A drone's propeller has two folding blades, held between a lower and an upper copy of this piece.

Measured from the motor's axis, in mm:
- The motor ends in a flat 44 across, with M4 threads at (±10, ±11). A round head, 19 across and 3 high, stands at its centre.
- Each blade turns on an 8 mm bolt at (±36, 0). Its root is an eye of 19.5 radius, and its neck is 35.4 wide at 20 from the bolt. With washers, spring and a steel bush, the stack between the two copies is 20 high. The bolt's head lies on the upper copy, and its 8 mm shoulder is 30 long.
- The blades fold 100° either way and must then be stopped.
- At full thrust (2,440 rpm) each blade pulls outward with 3.4 kN, shared by both copies.
- Balance matters, so the bolts must sit true to the axis.
- Rain, grit and pesticide.

Eight go into each drone: 40,000 a year.

The 3.4 kN pull sets the material. Each copy carries 1.7 kN per blade in a plate, so I forge it in aluminium 6061-T6 and anodise it.

The two copies are identical and meet face to face. Each has a post in the middle, 30 mm long and 15.5 mm high, and a 5.5 mm jaw at either end. Two posts leave 20 mm between the jaws, just what the bush needs to be clamped solid. The post's side stays 1.5 mm clear of the blade's eye, and its corners stop the folded blades.

At the bolt the jaw is about 34.5 mm wide. Less the 8 mm hole, some 146 mm² carry 1.7 kN, or 12 MPa. The bore itself sees 39 MPa in the upper copy. In the lower one the bolt's shoulder ends 1 mm short of the underside, so 4.5 mm of bore sees 47 MPa, which 6061-T6 still carries easily.

The underside sits on the motor. Were it left as forged, 0.1 mm of tilt across the 44 mm flat would put a blade's tip, 635 mm out, 1.4 mm off its track. So the forging has 1.1 mm of stock there too, and the underside is milled flat first. Post and jaws are then milled from it in one set-up. The bolt holes and the 19.05 mm centre hole, which sits on the motor's head, are reamed in a jig, so the blades stand evenly about the axis. Four M4 screws run through both copies.

The part in build123d (millimetres):

```python
"""Blade clamp. Two of these meet at their posts, whose corners stop the folded blades."""

import math
from collections import namedtuple
from build123d import *

PIN_D = 8
SHAFT_HEAD = (19, 3)
CLAMP_T, CLAMP_POST, CLAMP_BOLT, BLADE_X = 5.5, 15, (10, 11), 36
BLADE_INSERT = (12, 16, 16.2)
BLADE_WASHER = (12.2, 24, 1.5)
BLADE_SPRING = (13, 24, 0.8)
JAW_GAP = BLADE_SPRING[2] + 2 * BLADE_WASHER[2] + BLADE_INSERT[2]  # the length of the bush, on which the jaws are clamped solid
CLAMP_H = CLAMP_T + JAW_GAP / 2
CUT = Mode.SUBTRACT
OUT = (1, 0, 0)
RIGHT = (0, -1, 0)
SIDES = (1, -1)
PITCH = {2.5: 0.45, 3: 0.5, 4: 0.7, 5: 0.8, 6: 1.0, 8: 0.5, 14: 1.5, 26: 1.5}
Bore = namedtuple("Bore", "at along d depth kind", defaults=["plain"])  # kind: plain, tap or ream


def tan(degrees):
    return math.tan(math.radians(degrees))


def corners(x, y):
    return [(x, y), (-x, y), (-x, -y), (x, -y)]


def oblong(x0, x1, y0, y1, r=0):
    return [(x0, y0, r), (x1, y0, r), (x1, y1, r), (x0, y1, r)]


def outline(points, inset=0.0):
    """The wire through corners (x, y) or (x, y, radius), drawn in by inset."""
    spots = [Vector(p[0], p[1]) for p in points]
    hand = math.copysign(1, sum(a.cross(b).Z for a, b in zip(spots, spots[1:] + spots[:1])))
    bends = []
    for k, p in enumerate(spots):
        a, b = (p - spots[k - 1]).normalized(), (spots[(k + 1) % len(spots)] - p).normalized()
        p = p + Vector(0, 0, hand).cross(a + b) * (inset / (1 + a.dot(b)))
        r = points[k][2] if len(points[k]) > 2 else 0
        r = r and max(r - inset * math.copysign(1, hand * a.cross(b).Z), 0.3)
        half = math.acos(a.dot(b)) / 2
        bends.append((p - a * r * math.tan(half), r and p + (b - a).normalized() * (r / math.cos(half) - r), p + b * r * math.tan(half), r))
    edges = []
    for before, (start, middle, end, r) in zip(bends[-1:] + bends, bends):
        if (start - before[2]).length > 1e-5:
            edges.append(Edge.make_line(before[2], start))
        if r:
            edges.append(Edge.make_three_point_arc(start, middle, end))
    return Wire(edges)


def prism(points, z0, z1, draft=0.0, on=Plane.XY, inset=0.0):
    """An outline at z0, extruded to z1; it narrows on the way by the draft angle."""
    first = on.offset(z0) * outline(points, inset)
    if not draft:
        return Solid.extrude(Face(first), on.z_dir * (z1 - z0))
    return Solid.make_loft([first, on.offset(z1) * outline(points, inset + abs(z1 - z0) * tan(draft))], ruled=True)


def lathed(profile, on=Plane.XY):
    """A profile of (r, z) corners, revolved about the plane's normal."""
    return on * Solid.revolve(Plane.XZ * Face(outline(profile)), 360, Axis.Z)


def pad(points, z0, z1, draft=0.0, on=Plane.XY, inset=0.0, mode=Mode.ADD):
    add(prism(points, z0, z1, draft, on, inset), mode=mode)


def pocket(points, z0, z1, draft=0.0, on=Plane.XY, inset=0.0):
    pad(points, z0, z1, draft, on, inset, CUT)


def drill(rows):
    """Drilled holes. A tapped one is drawn at its major diameter, and its pilot runs two pitches on."""
    tools = []
    for at, along, d, depth, kind in rows:
        r = d / 2
        if kind == "tap":
            pilot, end = r - PITCH[d] / 2, depth + 2 * PITCH[d]
            floor = [(pilot, depth), (pilot, end), (0, end + 0.6 * pilot)]
        else:
            floor = [(0, depth + 0.6 * r)]
        tools.append(lathed([(0, -0.2), (r, -0.2), (r, depth), *floor], Plane(at, z_dir=along)))
    add(tools, mode=CUT)


def bores(spots, z, along, d, depth, kind="plain", on=Location()):
    """Holes that start at height z of the frame `on`, up (1) or down (-1)."""
    return [Bore((on * Pos(x, y, z)).position, Plane(on).z_dir * along, d, depth, kind) for x, y in spots]


ACROSS = Plane((0, 0, 0), x_dir=OUT, z_dir=RIGHT)  # draws in (x, z); its heights run toward -y
STOCK = 1.1  # on forged faces that are machined
CLAMP_BOLTS = corners(*CLAMP_BOLT)
BLADE_BOLTS = [(s * BLADE_X, 0) for s in SIDES]
CLAMP_BORES = [*bores(CLAMP_BOLTS, CLAMP_H, -1, 4.3, CLAMP_H + 1), *bores(BLADE_BOLTS, CLAMP_T, -1, PIN_D, CLAMP_T + 2, "ream"),
               *bores([(0, 0)], CLAMP_H, -1, SHAFT_HEAD[0] + 0.05, CLAMP_H + 2, "ream")]
machined = True

stock = 0 if machined else STOCK
with BuildPart() as part:
    # The underside is milled too; the inset keeps the drafted flanks in place above its stock
    pad(oblong(-BLADE_X - 16, BLADE_X + 16, -17.5, 17.5, 15), -stock, CLAMP_H + stock, 3, inset=-stock * tan(3))
    for s in SIDES:
        pocket([(s * (CLAMP_POST + stock * 1.5), CLAMP_T + stock), (s * 60, CLAMP_T + stock), (s * 60, CLAMP_H + 2.5), (s * (CLAMP_POST + stock * 0.6), CLAMP_H + 2.5)], -20, 20, on=ACROSS)
    if machined:
        drill(CLAMP_BORES)

result = part.part
```
